A wafer-handling robot turns on a hollow vertical column. This part joins the column's lower end to the actuator that turns it. 40 a year, clean room.

Heights are from the column's lower end face; angles are from the arm's direction.
- Above: a tube 170 mm outside and 150 inside, with a register 151 mm across and 3 deep, and four M4 threads on a 160 mm circle at 0, 90, 180 and 270°.
- Below: the actuator's output face at -12 mm, with a spigot 36 mm across and 2 high, and four M5 threads on a 52 mm circle from 45°.
- A fixed plate lies below, with its top at -15 mm. In it a 6 mm pin stands 68 mm from the axis and reaches up to -9 mm. At mid-travel it is at 180°.
- The column turns 330°. It must then be stopped positively within 5° at either end, against 34 N m.
- Wires pass up the axis through the actuator's 20 mm bore.

The job is to centre two round parts on each other and stop them turning too far. A disc turned from 6061 aluminium and anodised does both.

A 2 mm high ring, 150.97 mm across, centres it in the tube, and a 36 mm bore centres it on the actuator. Ring, shoulder and bore are turned in one chucking, so they run true to each other. The M4 heads sink into counterbores underneath, clear of what stands still there. The M5 screws go in from above, inside the tube.

The stop is an arc groove milled in the underside, 7 mm wide and 4 deep, at 68 mm radius. It leaves a land centred on the arm's direction. The 6 mm pin meets the groove's ends about 3° past the range. There it takes 34 / 0.068 = 500 N, and 8 mm of disc remains over the groove. The pin's tip clears the groove's bottom by 1 mm.

The part in FreeCAD (millimetres):

```python
"""Column floor."""

import math
import FreeCAD as App
import Part
from FreeCAD import Vector


def polar(r, angle):
    return r * math.cos(math.radians(angle)), r * math.sin(math.radians(angle))


def circle_of(n, d, start=0):
    return [polar(d / 2, start + 360 * k / n) for k in range(n)]


CLEAR = {3: 3.4, 4: 4.5, 5: 5.5, 6: 6.6}
COUNTERBORE = {3: 6.5, 4: 8, 5: 9.5, 6: 11}
REGISTER = 2
PLAY = 0.03
LEAD_IN = 0.5
PILOT = 36
OUTPUT_SCREWS = circle_of(4, 52, 45)
COLUMN_D = 170
COLUMN_WALL = 10
COLUMN_END = 12
COLUMN_PILOT = 151
COLUMN_SCREWS = circle_of(4, COLUMN_D - COLUMN_WALL)
TURN_STOP_R, TURN_STOP_D, TURN_STOP_LAND, TURN_STOP_DEPTH = 68, 6, 12, 4  # the pin meets the groove's ends 3 degrees past the range


def holes(d, z0, z1, at):
    return [Part.makeCylinder(d / 2, abs(z1 - z0), Vector(x, y, min(z0, z1))) for x, y in at]


def turned(outline):
    """An outline of (radius, z), revolved about z."""
    points = [Vector(r, 0, z) for r, z in outline]
    face = Part.Face(Part.makePolygon(points + points[:1]))
    return face.revolve(Vector(0, 0, 0), Vector(0, 0, 1), 360)


def counterbored(m, face, far, at):
    """Holes for cap screws whose heads sink 0.5 under the level "face"."""
    head = face + math.copysign(m + 0.5, far - face)
    return holes(CLEAR[m], face, far, at) + holes(COUNTERBORE[m], face, head, at)


def bored(d, mouth, floor):
    """An H7 seat with a lead-in at its mouth."""
    r = d / 2
    lead_end = mouth + math.copysign(LEAD_IN, floor - mouth)
    return turned([(0, mouth), (r + LEAD_IN, mouth), (r, lead_end), (r, floor), (0, floor)])


def column_end(way):
    """A disc on z = 0, thick toward "way"; a ring on its other side centres it in the column."""
    r, ring = COLUMN_D / 2, (COLUMN_PILOT - PLAY) / 2
    rim = [(r - LEAD_IN, COLUMN_END), (r, COLUMN_END - LEAD_IN), (r, 0), (ring, 0), (ring, LEAD_IN - REGISTER), (ring - LEAD_IN, -REGISTER)]
    disc = turned([(x, way * z) for x, z in [(0, 0), (0, COLUMN_END), *rim, (68, -REGISTER), (68 - REGISTER, 0)]])
    return disc.cut(counterbored(4, way * COLUMN_END, 0, COLUMN_SCREWS))


def arc_slot(r, width, start, end, z):
    """A face along an arc about z, with round ends centred at the two angles."""
    def point(radius, angle):
        return Vector(*polar(radius, angle), z)

    inner, outer, middle = r - width / 2, r + width / 2, (start + end) / 2
    start_tip = point(r, start) + Vector(*polar(width / 2, start - 90), 0)
    end_tip = point(r, end) + Vector(*polar(width / 2, end + 90), 0)
    arcs = [
        Part.Arc(point(outer, start), point(outer, middle), point(outer, end)),
        Part.Arc(point(outer, end), end_tip, point(inner, end)),
        Part.Arc(point(inner, end), point(inner, middle), point(inner, start)),
        Part.Arc(point(inner, start), start_tip, point(outer, start)),
    ]
    return Part.Face(Part.Wire([arc.toShape() for arc in arcs]))


part = column_end(-1)
part = part.cut(bored(PILOT, -COLUMN_END, 0))
part = part.cut(holes(CLEAR[5], -COLUMN_END, 0, OUTPUT_SCREWS))
# the stop pin's groove keeps the loom from being wound up
groove = arc_slot(TURN_STOP_R, TURN_STOP_D + 1, TURN_STOP_LAND, 360 - TURN_STOP_LAND, -COLUMN_END)
part = part.cut(groove.extrude(Vector(0, 0, TURN_STOP_DEPTH)))

result = part.removeSplitter()
Part.show(result)
```
